- Closes the back of a cart's control tower and carries the main circuit board on its inner face, so that board and cover come out together.
- Datum: the middle of the opening's lower edge; x across, z up.
- The tower is 184 mm wide outside. The opening runs from a housing at z = 0 to a steel bar at z = 122.5.
- Four M4 nuts sit at x = ±82, z = 35 and 105. Their heads stand 1 mm proud, and the cover rests on them over a foam strip.
- Board: 120 x 70 mm, on four M3 posts, 6 mm tall, that stand on the cover at 110 x 60 mm spacing about z = 54.
- The load bed lies behind, so cargo may lean on the cover with 100 N.
- Rain; 500 a year.

A flat plate is enough, since the tower's frame already backs the foam all round. It is laser-cut from 1.5 mm DC01. Steel lets the board's posts be welded on, so the board adds no holes where water could enter.

The plate is 184 mm wide, flush with the tower's walls, and 121.5 mm high. That leaves 0.5 mm at the housing and at the bar for the powder coat and for lifting it out. The corners have a 1 mm radius.

Taken as a beam 164 mm long between its screws, the plate bends by about 1.3 mm when cargo leans on its middle with 100 N, well under the 6 mm behind the board. The four screw holes are 4.5 mm, which allows for the spread of nuts set in a welded tower. There are no screws along the top and bottom edges, so the plate's stiffness alone presses the foam there; a spray test has to confirm it.

The part in build123d (millimetres):

```python
"""Tower cover, drawn lying flat: Y is the brief's z, and Z runs from the outer face into the tower."""

import math
from build123d import *

SHEET = 1.5
CLEAR_M4 = 4.5
BED_Z = 249
HOOP_W = 20
HOOP_TOP = 502.5
BOX_H = 111
FLANGE_NUT = 10
TOWER_Z = BED_Z + BOX_H
TOWER_W = 184
DOOR_H, DOOR_SCREWS = HOOP_TOP - HOOP_W - TOWER_Z, (35, 105)
LOW = (Align.CENTER, Align.CENTER, Align.MIN)


def tan(degrees):
    return math.tan(math.radians(degrees))


def boss(places, radius, z_from, z_to, draft=0, mode=Mode.ADD):
    """Round bosses along Z that have the radius at z_from and narrow by the draft toward z_to."""
    tip = radius - abs(z_to - z_from) * tan(draft)
    with Locations(*[(*p, min(z_from, z_to)) for p in places]):
        if draft:
            Cone(*((radius, tip) if z_to > z_from else (tip, radius)), abs(z_to - z_from), align=LOW, mode=mode)
        else:
            Cylinder(radius, abs(z_to - z_from), align=LOW, mode=mode)


def bore(places, d, z_from, z_to, draft=0):
    boss(places, d / 2, z_from, z_to, draft, Mode.SUBTRACT)


DOOR_HOLES = [(side * (TOWER_W / 2 - FLANGE_NUT), z) for side in (-1, 1) for z in DOOR_SCREWS]

with BuildPart() as cover:
    with BuildSketch():
        with Locations((0, DOOR_H / 2)):
            RectangleRounded(TOWER_W, DOOR_H - 1, 1)
    extrude(amount=SHEET)
    bore(DOOR_HOLES, CLEAR_M4, 0, SHEET)

result = cover.part
```
